Under the heads of two M8 button screws, at the top of each tail arm on a snow robot, we need something that spreads the clamp load.

Datum is the upper screw. The lower one is 40.3 mm away. Screw heads are 14 mm in diameter, and clamp is about 10 kN each. On two of the four arms the screws press on a phenolic laminate link, 8 mm thick, whose eyes are only 17 mm wide round 9 mm holes. On the other two they press straight on the aluminium arm.

The upper screw at the laminate is 60 mm long. It passes the link, 36 mm of arm and a 9.2 mm lock nut, and its end must still come through the nut.

The place is exposed to slush and salt, and in plain sight from behind. We use 240 a year, all the same.

The laminate decides this part. A bare screw head bears on 90 mm² and would press it with 111 MPa. A plate that covers the whole 17 mm eye bears on 163 mm² and brings that down to 61 MPa.

So I mill a dog-bone from 6061 plate, with a 22 mm eye round each 9 mm hole. One piece under both screws replaces two loose washers, and neither eye can turn with its screw.

The screw's length leaves 6.8 mm for the part. At 5 mm thick, 1.8 mm of thread shows past the lock nut.

Between the eyes the plate narrows to a 10 mm waist, since nothing presses there. Fillets of 8 mm join waist and eyes, which a normal end mill cuts in one pass round the outline. It is tumbled and anodised.

CAD program (FreeCAD, mm):

```python
"""Yoke. Dog-bone plate under the two top screws of an arm."""

import math
import FreeCAD as App
import Part
from FreeCAD import Vector

CLEAR = {3: 3.4, 4: 4.5, 5: 5.5, 6: 6.6, 8: 9, 10: 10.5}
UPPER = (66, 102)
LOWER = (76, 63)
EYE_R = 11
YOKE_T = 5


def rods(d, points, length):
    return [Part.makeCylinder(d / 2, length, point) for point in points]


span = math.dist(UPPER, LOWER)
points = [Vector(0, 0, 0), Vector(span, 0, 0)]

bar = Part.makeBox(span, 10, YOKE_T, Vector(0, -5, 0))
part = bar.multiFuse(rods(2 * EYE_R, points, YOKE_T)).removeSplitter()

# upright edges where the bar meets the eyes
corners = [
    e for e in part.Edges
    if abs(e.CenterOfMass.z - YOKE_T / 2) < 0.01 and abs(abs(e.CenterOfMass.y) - 5) < 0.01
]
part = part.makeFillet(8, corners)

result = part.cut(rods(CLEAR[8], points, YOKE_T))
Part.show(result)
```
